The owner of a robot cleaner takes out its brush roller by hand, so the drive must couple without tools. This part stays on the drive shaft. Distances run from the face of the shaft's bronze bush toward the roller.

- The shaft's knurled tip is 4.5 mm in diameter and runs from 0.2 to 7.3 mm.
- The roller's end face stands at 4 mm. Its solid core, 15 mm in diameter, will get a socket to suit this part.
- The roller can shift only 3.6 mm endwise before it is lifted out.
- The drive is fitted with this part already on its shaft, which goes in through a 12.2 mm round hole in the brush housing.
- The part must also stop the roller from moving toward the bush.
- Torque is 0.05 N m, with 0.15 N m in a jam, at 1,200 rpm.
- Hair and dust get in.
- One robot has one; 60,000 robots are built a year.

A square drives in both directions and lets the roller slide on by hand. At 8.5 mm across the flats it leaves 2 mm of wall round the shaft, and its 12 mm diagonal fits inside the roller's 15 mm core. The housing's 12.2 mm hole sets the tighter limit: the corners pass it with 0.09 mm to spare all round, so the square can't grow.

The dog is 7.1 mm long and ends flush with the shaft. It therefore reaches 3.3 mm into the roller, less than the 3.6 mm of endwise shift, and its end face is the roller's stop. In a jam the flats press with about 2 MPa at most, which is little for acetal.

Acetal also slides well if the inner face touches the bronze bush, from which it stands 0.2 mm. The bore is 0.08 mm smaller than the knurled tip and is pressed on. A 0.4 mm chamfer at the free end helps the socket find the square.

The model, in OpenSCAD:

```openscad
// Drive dog. The bush's face lies at z = -1.7, and the roller lies toward -z.

$fn = 96;
eps = 0.01;

DRAFT = 0.6;
PLAY = 0.2;  // between mouldings
LAYER_A = [2.5, 7];
AXLE_TIP_D = 4.5;
BUSH_L = 4;
BUSH_Z = LAYER_A[0] - PLAY - BUSH_L;
DOG_SQUARE = 8.5;
CHAMFER = 0.4;

ROLLER_SHAFT = [BUSH_Z + 0.2, -9];  // end of the journal, tip

// A square bar from start down to end, narrowing by the draft, its end chamfered.
module square_pad(w, start, end, chamfer, draft = DRAFT) {
    tip = w / 2 - (start - end) * tan(draft);
    // Four segments make the square; sqrt(2) takes half its width to its corner.
    rotate([0, 0, 45])
        rotate_extrude($fn = 4)
            scale([sqrt(2), 1])
                polygon([
                    [0, end],
                    [tip - chamfer, end],
                    [tip + chamfer * sin(draft), end + chamfer * cos(draft)],
                    [w / 2, start],
                    [0, start]
                ]);
}

difference() {
    square_pad(DOG_SQUARE, ROLLER_SHAFT[0] - 0.4, ROLLER_SHAFT[1], CHAMFER);
    translate([0, 0, ROLLER_SHAFT[1] - eps])
        cylinder(d = AXLE_TIP_D - 0.08, h = ROLLER_SHAFT[0] - ROLLER_SHAFT[1] + eps);
}
```
